- This part separates a carbon fibre blade from the aluminium block clamped on top of it. In salt water, contact would corrode the aluminium.
- Datum: the point where the foot's vertical axis meets the blade's upper face. Distances run along the blade.
- The block is 46 mm wide and reaches from 50 mm ahead to 31 mm behind. It bears flat from 25 mm ahead rearward; further ahead it curls away in a 140 mm radius.
- Two sleeves of 9.95 mm pass through, 14 mm behind the datum and 14 mm to each side.
- Load: 8.3 kN each step, pressed in near the line 25 mm ahead; 18 kN once. Two bolts add 12.5 kN of clamp each.
- Up to 1 mm of thickness is free. It must not creep enough to loosen the bolts.
- 1,500 a year.

It has to insulate and stay hard under a bolted joint, so a thin phenolic laminate suits better than a soft film. At 0.5 mm it takes little height and leaves little material to creep. The sheets are routed in a stack, which needs no tool made for the part. A laser would char the edge, and char can conduct from the blade to the block.

The outline is 44 × 71 mm with 10 mm corners, so it stays inside the block's sides. It runs 43 mm ahead, 18 mm past the line where the block bears hardest. The block has lifted more than 1 mm there, so the liner's front edge is not pressed into the blade. At the rear it ends 28 mm behind the datum, and the last 3 mm of the block stand clear of the carbon by the liner's thickness.

The two holes are 10.3 mm. They clear the sleeves, which do the locating.

The part in FreeCAD (millimetres):

```python
"""Liner. Bonded ply that keeps the carbon off the aluminium, which it would corrode."""

import FreeCAD as App
import Part
from FreeCAD import Vector

BOLT_SPAN = 28
BOLT_S = 14
LINER_W, LINER_FRONT_S, LINER_REAR_S, LINER_R = 44, -43, 28, 10
LINER_T, LINER_HOLE_D = 0.5, 10.3
BOLTS = [(side * BOLT_SPAN / 2, BOLT_S) for side in (-1, 1)]

liner = Part.makeBox(LINER_W, LINER_REAR_S - LINER_FRONT_S, LINER_T,
                     Vector(-LINER_W / 2, LINER_FRONT_S, 0))
corners = [e for e in liner.Edges if e.BoundBox.ZLength > LINER_T / 2]
liner = liner.makeFillet(LINER_R, corners)

holes = [Part.makeCylinder(LINER_HOLE_D / 2, LINER_T + 2, Vector(x, y, -1)) for x, y in BOLTS]
liner = liner.cut(holes)

result = liner
Part.show(result)
```
